On a drone's removable arm, a small rocking lever holds a locking pin. This part fixes the lever's pivot and spring to the arm. Datum: the mouth of the arm's socket, x outward along the arm's axis, y toward the lever.
- Arm: a 28 mm tube, to be bonded to. The socket is 32 mm across and ends at x 0.
- Lever: 12 mm wide, on a 3 mm pivot pin 18 long at x 62, y 26. Its boss has a radius of 4.2. Beyond x 6 its underside lies at y 24, as far as x 91.
- The lever's tail must stop after 4 degrees of downward swing.
- Spring: 5 mm across, 10 long as fitted, at x 79, with its upper end at y 27. It pushes with 5.6 N.
- A thumb may press the tail with 50 N at x 88.

It works outdoors in light rain. Quantity: 200 a year.

Ring, ears, spring seat and stop all have to hold their places relative to one another, so they are one piece. At 200 a year it is sintered in PA12, which needs no mould for the undercuts.

The ring is 32 mm outside, flush with the socket, and 66 mm long for a good bond. It starts 0.5 mm clear of the socket. Its bore is 28.2 mm, leaving 0.1 mm for glue. Two ears, 3 mm thick, stand 12.6 mm apart and give the lever 0.3 mm on each side. They carry the pivot in 3.1 mm holes.

A tapering tongue lies along the tube to x 91. A 5.8 mm pocket in it seats the spring at y 17. At its end a post 3 x 6 mm rises to y 22.1, where the tail lands after 4 degrees. The tilted tail meets only the post's outer edge, 1.5 mm off its middle, so fifty newtons on its 18 mm2 make 2.8 MPa of pressure and 8.3 MPa of bending. Together that is 11 MPa, about a quarter of what sintered PA12 bears, and the tube backs the post from below.

The part in OpenSCAD (millimetres):

```openscad
// Arm collar.

$fn = 96;

ARM_D = 28;
SLEEVE_D = 32;
COLLAR_L = 66;
COLLAR_GAP = 0.5;
TONGUE_L = 91;
LEVER_PIVOT = [62, 26];
LEVER_H = 12;
LEVER_IN = 24;
LEVER_OUT = 31;
LEVER_SPRING_X = 79;
LEVER_STOP_X = 89;
LEVER_SWING = 4;
LEVER_PIN_D = 3;
LEVER_SPRING = [5, 0.6, 10, 13];  // outside, wire, fitted and free length
LEVER_SEAT = 17;  // where that spring stands, from the arm's axis
GLUE_GAP = 0.2;
SIDES = [1, -1];
eps = 0.01;

function unit(v) = v / norm(v);

// The points of corner p between its neighbours a and b, rounded to radius r.
function corner(a, p, b, r, steps = 24) =
    let (
        u = unit(a - p),
        v = unit(b - p),
        half = acos(u * v) / 2,
        way = unit(u + v),
        centre = p + way * r / sin(half),
        middle = atan2(-way[1], -way[0])
    )
    [for (i = [0 : steps])
        let (t = middle + (90 - half) * (2 * i / steps - 1))
        centre + r * [cos(t), sin(t)]];

// A convex polygon, counterclockwise; a third number on a point is its corner radius.
module outline(points) {
    n = len(points);
    flat = [for (p = points) [p[0], p[1]]];
    polygon([for (i = [0 : n - 1])
        each len(points[i]) > 2
            ? corner(flat[(i + n - 1) % n], flat[i], flat[(i + 1) % n], points[i][2])
            : [flat[i]]]);
}

pivot_x = LEVER_PIVOT[0];
pivot_y = LEVER_PIVOT[1];
root = LEVER_H / 2 + 3.3;
tip = LEVER_H / 2 - 1;
stop = LEVER_IN - (LEVER_STOP_X - pivot_x) * tan(LEVER_SWING);
bore_r = (ARM_D + GLUE_GAP) / 2;
lead = 0.5;

module sleeve() {
    translate([COLLAR_GAP, 0, 0])
        rotate([0, 90, 0])
            cylinder(d = SLEEVE_D, h = COLLAR_L);
}

module tongue() {
    translate([0, LEVER_SEAT + 1.5, 0])
        rotate([90, 0, 0])
            linear_extrude(LEVER_SEAT + 1.5 - 10)
                outline([
                    [pivot_x - 4, -root],
                    [pivot_x + 10, -root],
                    [TONGUE_L, -tip, 2],
                    [TONGUE_L, tip, 2],
                    [pivot_x + 10, root],
                    [pivot_x - 4, root]
                ]);
    translate([LEVER_STOP_X - 3, LEVER_SEAT, -3])
        cube([3, stop - LEVER_SEAT, 6]);
}

module lug() {
    translate([0, 0, LEVER_H / 2 + 0.3])
        linear_extrude(3)
            outline([
                [pivot_x - 14, 8],
                [pivot_x + 4.5, 8],
                [pivot_x + 4.5, LEVER_OUT, 4],
                [pivot_x - 5, LEVER_OUT, 4]
            ]);
}

module bore() {
    translate([COLLAR_GAP - eps, 0, 0])
        rotate([0, 90, 0]) {
            cylinder(r = bore_r, h = TONGUE_L + eps);
            cylinder(r1 = bore_r + lead + eps, r2 = bore_r - lead, h = 2 * lead + eps);
        }
}

difference() {
    union() {
        sleeve();
        tongue();
        for (side = SIDES)
            scale([1, 1, side])
                lug();
    }
    bore();
    translate([pivot_x, pivot_y, -LEVER_H])
        cylinder(d = LEVER_PIN_D + GLUE_GAP / 2, h = 2 * LEVER_H);
    translate([LEVER_SPRING_X, LEVER_SEAT, 0])
        rotate([-90, 0, 0])
            cylinder(d = LEVER_SPRING[0] + 0.8, h = 3);
}
```
